- Stands on a robot's foot and holds the pin that steadies the foot behind its roll motor.
- Datum: the foot plate's top, straight below the ankle; y runs backward, z up.
- The pin is a hardened 10 mm dowel, 24 long, at z = 93. It runs in a bush from y = 23 to 33.
- The foot plate has holes for two M5 screws from below, at x = ±7, y = 42.5.
- The bush's carrier ends at y = 33. From there an ear of it reaches back, starting 15 mm to one side of the pin's axis and ending 11.5 mm below it.
- The shoe's opening ends at y = 51.
- The foot rolls ±20° about the pin.
- Load: 1.6 kN up or down at the bush's middle.
- 100 a year.

Between the carrier and the shoe's rim there are 18 mm. A 10 mm thick strut from y = 37.5 to 47.5 leaves 4.5 and 3.5 mm of air.

The ear sets the width at the top. With a 9 mm radius round the pin, the strut's edge still clears the ear by 0.4 mm at 20° of roll. From there it widens to 26 mm at the foot, for the two M5 threads.

The load acts 14.5 mm in front of the strut's middle and bends it across its thin side. Beside the two threads 16 x 10 mm of metal is left, where 1,600 N x 14.5 mm gives about 87 MPa. 7075 takes that easily, and milling from plate gives the outline in one setting.

The pin's hole is 9.98 mm, so that the dowel is a press fit and turns only in the bush.

CAD program (build123d, mm):

```python
"""Heel strut. z = 0 is the underside of the foot's sole, 12 mm below the foot plate's top."""

import math
from build123d import *

Y = Vector(0, 1, 0)
Z = Vector(0, 0, 1)
DOWN = (Align.CENTER, Align.CENTER, Align.MAX)
PITCH = {1.6: 0.35, 2: 0.4, 2.5: 0.45, 3: 0.5, 4: 0.7, 5: 0.8, 6: 1, 8: 1.25, 10: 1.5}  # ISO 261; every machine screw is class 10.9 or better and goes in with medium thread locker
CLEARANCE = {1.6: 1.8, 2: 2.2, 2.5: 2.8, 2.9: 3.4, 3: 3.4, 4: 4.5, 5: 5.5, 6: 6.6, 8: 9}
COUNTERBORE = {1.6: 3.5, 2: 4.4, 2.5: 5.2, 2.9: 6.2, 3: 6.2, 4: 7.6, 5: 9.5, 6: 11, 8: 14}
TIGHT = 0.02  # on a pin that is pressed into a reamed hole: a third more than the H7 tolerance of a 10 mm hole, which is 0.015


class Screws:
    """Like screws. The points lie where the thread starts, way points to the heads, and grip is what they clamp."""

    def __init__(self, d, length, grip, way, points, kind="ISO4762"):
        self.d, self.length, self.grip, self.way, self.kind = d, length, grip, Vector(way), kind
        self.points = [Vector(p) for p in points]

    def at(self, height):
        return [p + self.way * height for p in self.points]

    def clearance(self, sunk=0):
        """Cuts the holes of a clamped piece, with counterbores so deep."""
        drill(self.at(self.grip), self.way, CLEARANCE[self.d], self.grip)
        if sunk:
            drill(self.at(self.grip + sunk), self.way, COUNTERBORE[self.d], sunk)

    def thread(self, through=0):
        """Cuts the tapped holes: through so much metal, or blind with room for the tap."""
        if self.kind == "TAPPING":
            return drill(self.points, self.way, 0.8 * self.d, self.length - self.grip + 1.5)
        depth = through or math.ceil(2 * (self.length - self.grip + 1.6 * PITCH[self.d])) / 2
        drill(self.points, self.way, self.d, depth)
        if not through:
            drill(self.points, self.way, self.d - PITCH[self.d], depth + 2 * PITCH[self.d])

    def tapped(self, depth):
        """The same holes, as a bought unit lists them."""
        return [{"male": False, "d": self.d, "pitch": PITCH[self.d], "from": list(a), "to": list(b)} for a, b in zip(self.points, self.at(-depth))]


ANKLE = 105
FOOT_TOP = 12
HEEL_BUSH = (10, 12, 10)
HEEL_STRUT = (37.5, 47.5)
HEEL_STRUT_SCREWS = Screws(5, 16, 3, -Z, [(x, sum(HEEL_STRUT) / 2, FOOT_TOP) for x in (-7, 7)])
FINGERS = {"index": -1.5, "middle": -0.5, "ring": 0.5, "little": 1.5}


def at_y(y):
    """Sketch plane (x, z); extrudes toward -y."""
    return Plane.XZ.offset(-y)


def outline(*circles):
    """Adds to the sketch the face that a taut line encloses, run anticlockwise round circles (u, v, r). No r is a corner, a negative r a hollow."""
    circles = [(Vector(c[0], c[1]), c[2] if len(c) > 2 else 0) for c in circles]
    runs = []
    for (a, ra), (b, rb) in zip(circles, circles[1:] + circles[:1]):
        normal = (b - a).normalized().rotate(Axis.Z, -math.degrees(math.acos((ra - rb) / (b - a).length)))
        runs.append((a + normal * ra, b + normal * rb))
    edges = []
    for (start, end), (following, _) in zip(runs, runs[1:] + runs[:1]):
        edges.append(Edge.make_line(start, end))
        if (following - end).length > 1e-6:
            edges.append(Edge.make_tangent_arc(end, end - start, following))
    add(Face(Wire(edges)))


def drill(points, way, d, depth):
    """Cuts holes that start at the points and run against way."""
    with Locations(*(Plane(p, z_dir=way) for p in points)):
        Cylinder(d / 2, depth, align=DOWN, mode=Mode.SUBTRACT)


def through(link, seat):
    """The way through a module's hollow shaft, from its cap to its output."""
    return [(link, seat.at + seat.way * z, seat.way) for z in (seat.module.z_cap - 1, seat.module.rise - seat.module.bore / 2)]


def moves(hand="", **values):
    return {f"{hand} {joint.replace('_', ' ')}".strip(): value for joint, value in values.items()}


def grip(hand, stroke):
    return moves(hand, **dict.fromkeys(FINGERS, stroke), thumb=0.7 * stroke)


front, back = HEEL_STRUT
with BuildPart() as strut:
    with BuildSketch(at_y(back)):
        outline((-13, FOOT_TOP), (13, FOOT_TOP), (0, ANKLE, 9))
    extrude(amount=back - front)
    drill([(0, back, ANKLE)], Y, HEEL_BUSH[0] - TIGHT, back - front)
    HEEL_STRUT_SCREWS.thread()

result = strut.part
```
